This panel closes the right flank of a delivery robot's base, round two corners. Datum: the floor under the drive axle's middle, x right, y ahead, z up, in mm.

- Outer form: half width 224 at the floor, 215 at z 203; at the floor it runs from y −248 to 245. The plan is a superellipse about y −30, exponent 5 behind and 2.2 ahead.
- Nose and rear panels meet it at about x 125. Splashes must not run in at the seams, which must be adjustable.
- Three tabs face right, with M4 nuts: (211, −168, 55), (169, 144, 55) and (211, −10, 146).
- Plates lie inside at z 30 to 33 and 200 to 203; a sheet covers the top edge from z 203. Keep 28 off the floor.
- A rubber contact strip is stuck on round z 39; its lead goes inside at y −95.
- It takes 150 N from a hand, and knocks from chairs.
- 2,000 a year.

A double-curved panel at 2,000 a year is a moulding. ABS takes knocks and needs no paint. The wall is 3 mm.

The tool opens sideways, along x. At the seams the rear wall still stands about 6 degrees off that direction, so the panel can wrap the corner and release. Five upright ribs stiffen it against a hand. They are 1.8 mm thick, 60% of the wall, to limit sink marks, and 5 mm high. They start at z 33.5 and four end at z 196, clear of both plates; the rearmost ends at z 115.

The seams lap. Behind, a 4 mm tongue of half the wall runs under the rear panel; in front, a rebate takes the nose panel's tongue with 0.2 mm of play. Screw heads sit in 10 mm wells, and the 5.2 mm holes leave 0.6 mm round the screws. The panel can shift 0.6 mm ahead, but only 0.25 mm back, where the front lap touches, 0.2 mm up to the sheet and 0.5 mm down, where the ribs meet the lower plate. That brings the skins flush at the seams. Its screws run along x, so it can't change the seams' width: this is evened by shifting the nose and rear panels sideways, whose screws run along y in equally wide holes. The nose panel can go only 0.3 mm either way before a front lap touches. A 4 mm hole passes the strip's lead. The rear corner has a recess 1 mm deep, which leaves 2 mm of wall. Behind it, from z 120 to 191, a rib would be 90% of the wall, and would show as a sink mark. So the rib at y −212 ends at z 115, 5 mm below the recess; the bend itself stiffens the corner above.

The model, in CadQuery:

```python
"""Right skirt."""

import math
import cadquery as cq

WALL = 3
SKIRT = ((0, 224, -248, -30, 245, 5, 2.2), (110, 223, -247, -30, 244, 5, 2.2), (165, 220, -244, -30, 241, 5, 2.2),
         (203, 215, -239, -30, 236, 5, 2.2), (230, 210, -234, -30, 231, 5, 2.2))
SKIRT_FOOT = 28
SLIT_FLOOR = 205
SEAM = 0.6
SKIRT_SEAM_X = 125
CORNER_RECESS_Y, CORNER_RECESS_Z, CORNER_RECESS_DEPTH = -185, (120, 191), 1
LAP = 4
LAP_PLAY = 0.2
RIB_T, RIB_H, RIB_DRAFT, RIB_GAP = 1.8, 5, 0.5, 0.5
SIDE_RIBS = (-212, -130, -70, 95, 170)
DRAFT, BOSS_WALL = 1, 2
SCREW_WELL = 10
PLATE = 3
CHASSIS_Z = 30
CHASSIS_TOP = CHASSIS_Z + PLATE
LINER = 2
MIDDLE_TOP = SLIT_FLOOR - LINER
MIDDLE_Z = MIDDLE_TOP - PLATE
SKIRT_Z = (SKIRT_FOOT, MIDDLE_TOP - 0.2)
TAB_SCREW_HOLE = 5.2
LOW_TABS = [(211, -168, 55), (169, 144, 55)]
HIGH_TABS = [(211, -10, 146)]
EDGE_Z = 39
EDGE_HOLE = 4
EDGE_LEAD_Y = -95


def tan(degrees):
    return math.tan(math.radians(degrees))


def space(x=(-400, 400), y=(-400, 400), z=(-100, 1300)):
    """A box between those planes, for trimming."""
    return cq.Workplane("XY").box(x[1] - x[0], y[1] - y[0], z[1] - z[0], centered=False).translate((x[0], y[0], z[0]))


def ring(z, half, rear, mid, front, n_rear, n_front, count=14):
    """Points round a level section, from the nose: two superellipses that meet at y = mid."""
    right = []
    for reach, n, way in ((front - mid, n_front, -1), (rear - mid, n_rear, 1)):
        turns = [k * math.pi / 400 for k in range(201)][::way]
        radii = [(abs(math.cos(t)) ** n + math.sin(t) ** n) ** (-1 / n) for t in turns]
        fine = [cq.Vector(half * r * math.cos(t), mid + reach * r * math.sin(t), z) for t, r in zip(turns, radii)]
        run = [0]
        for a, b in zip(fine, fine[1:]):
            run.append(run[-1] + (b - a).Length)
        i = 0
        for k in range(count):
            s = run[-1] * k / count
            while run[i + 1] <= s:
                i += 1
            right.append(fine[i] + (fine[i + 1] - fine[i]) * ((s - run[i]) / (run[i + 1] - run[i])))
    return [*right, cq.Vector(0, rear, z), *(cq.Vector(-p.x, p.y, z) for p in right[:0:-1])]


def hoop(points):
    return cq.Wire.assembleEdges([cq.Edge.makeSpline(points, periodic=True, parameters=list(range(len(points) + 1)))])


def even(rows, count):
    """Rows at even steps, on curves that pass through the given ones without overshoot."""
    steps = [math.hypot(b[0] - a[0], 0.6 * max(abs(v - u) for u, v in zip(a[1:3], b[1:3]))) for a, b in zip(rows, rows[1:])]
    rates = [[(v - u) / h for u, v in zip(a, b)] for a, b, h in zip(rows, rows[1:], steps)]
    slopes = [rates[0], *([2 * p * q / (p + q) if p * q > 0 else 0 for p, q in zip(a, b)] for a, b in zip(rates, rates[1:])), rates[-1]]
    out = []
    for i in range(count):
        s, k = i * sum(steps) / (count - 1), 0
        while k < len(steps) - 1 and s > steps[k]:
            s, k = s - steps[k], k + 1
        t, h = s / steps[k], steps[k]
        out.append([(1 + 2 * t) * (1 - t) ** 2 * a + t * (1 - t) ** 2 * h * p + t * t * (3 - 2 * t) * b + t * t * (t - 1) * h * q
                    for a, b, p, q in zip(rows[k], rows[k + 1], slopes[k], slopes[k + 1])])
    return out


def body(wall=0, count=8):
    """A smooth solid through the skirt's rows, or the room inside a wall of that thickness."""
    grid = [ring(*row) for row in even(SKIRT, count)]
    hoops = []
    for i, points in enumerate(grid):
        moved = []
        for k, p in enumerate(points):
            across = points[(k + 1) % len(points)] - points[k - 1]
            up = grid[min(i + 1, count - 1)][k] - grid[max(i - 1, 0)][k]
            inward = across.cross(up).normalized()
            if i in (0, count - 1):  # the ends stay level
                level = 1 - inward.z ** 2
                inward = cq.Vector(inward.x / level, inward.y / level, 0)
            moved.append(p + inward * wall)
        hoops.append(hoop(moved))
    return cq.Workplane(obj=cq.Solid.makeLoft(hoops))


SKIN = body()


def boss(at, d, length):
    """A drafted post: d across at its tip, growing toward +x."""
    return cq.Workplane(obj=cq.Solid.makeCone(d / 2, d / 2 + length * tan(DRAFT), length, cq.Vector(*at), cq.Vector(1, 0, 0)))


def well(at, bore, hole, length, floor=WALL):
    """The hollow of a sunk seat, open toward +x."""
    return (
        cq.Workplane("XY", origin=at)
        .polyline([(-0.5, 0), (-0.5, hole / 2), (floor, hole / 2), (floor, bore / 2),
                   (floor + length, bore / 2 + length * tan(DRAFT)), (floor + length, 0)])
        .close()
        .revolve(360, (0, 0, 0), (1, 0, 0))
    )


def skin_x(y, z):
    """Where a level line that runs toward +x leaves the skin."""
    line = cq.Edge.makeLine(cq.Vector(0, y, z), cq.Vector(400, y, z))
    return max(v.X for v in line.intersect(SKIN.val()).Vertices())


def skirt_rib(y, length=30):
    """An upright rib inside the panel, which ends between the chassis plate and the middle plate."""
    low = CHASSIS_TOP + RIB_GAP
    high = CORNER_RECESS_Z[0] - 5 if y < CORNER_RECESS_Y else MIDDLE_Z - 4  # no rib behind the recess, where it would sink
    root = cq.Plane((skin_x(y, low), y, (low + high) / 2), (0, 0, 1), (-1, 0, 0))
    narrowing = 2 * length * tan(RIB_DRAFT)
    return (
        cq.Workplane(root)
        .rect(high - low, RIB_T)
        .workplane(offset=length)
        .rect(high - low - narrowing, RIB_T - narrowing)
        .loft()
    )


def skirt_panel(edge):
    inside_ribs = body(WALL + RIB_H)
    room = body(WALL)
    for y in SIDE_RIBS:
        room = room.cut(skirt_rib(y).cut(inside_ribs))
    for at in LOW_TABS + HIGH_TABS:
        room = room.cut(boss(at, SCREW_WELL + 2 * BOSS_WALL, 30))

    panel = SKIN.intersect(space(x=(edge, 400), z=SKIRT_Z)).cut(room)
    for at in LOW_TABS + HIGH_TABS:
        panel = panel.cut(well(at, SCREW_WELL, TAB_SCREW_HOLE, 30))
    lead = (  # for the contact edge's lead
        cq.Workplane("YZ", origin=(skin_x(EDGE_LEAD_Y, EDGE_Z), EDGE_LEAD_Y, EDGE_Z))
        .circle(EDGE_HOLE / 2)
        .extrude(2 * WALL, both=True)
    )
    return panel.cut(lead)


def make_right_skirt():
    edge = SKIRT_SEAM_X + SEAM / 2
    recess = space((100, 250), (-270, CORNER_RECESS_Y), CORNER_RECESS_Z).cut(body(CORNER_RECESS_DEPTH))

    # under the rear panel
    plane = cq.Face.makePlane(3000, 3000, cq.Vector(edge, 0, 0), cq.Vector(1, 0, 0))
    section = plane.intersect(body(WALL / 2).val()).Faces()[0]
    lean = cq.Vector(-1, tan(2), 0).normalized() * LAP
    tongue = (
        cq.Workplane(obj=cq.Solid.extrudeLinear(section, lean))
        .intersect(space(y=(-400, 0), z=SKIRT_Z))
        .cut(body(WALL))
    )

    rebate = body(WALL / 2 - LAP_PLAY).intersect(space((0, edge + LAP), (0, 400)))  # for the nose's tongue
    return skirt_panel(edge).cut(recess).cut(rebate).union(tongue)


result = make_right_skirt()
```
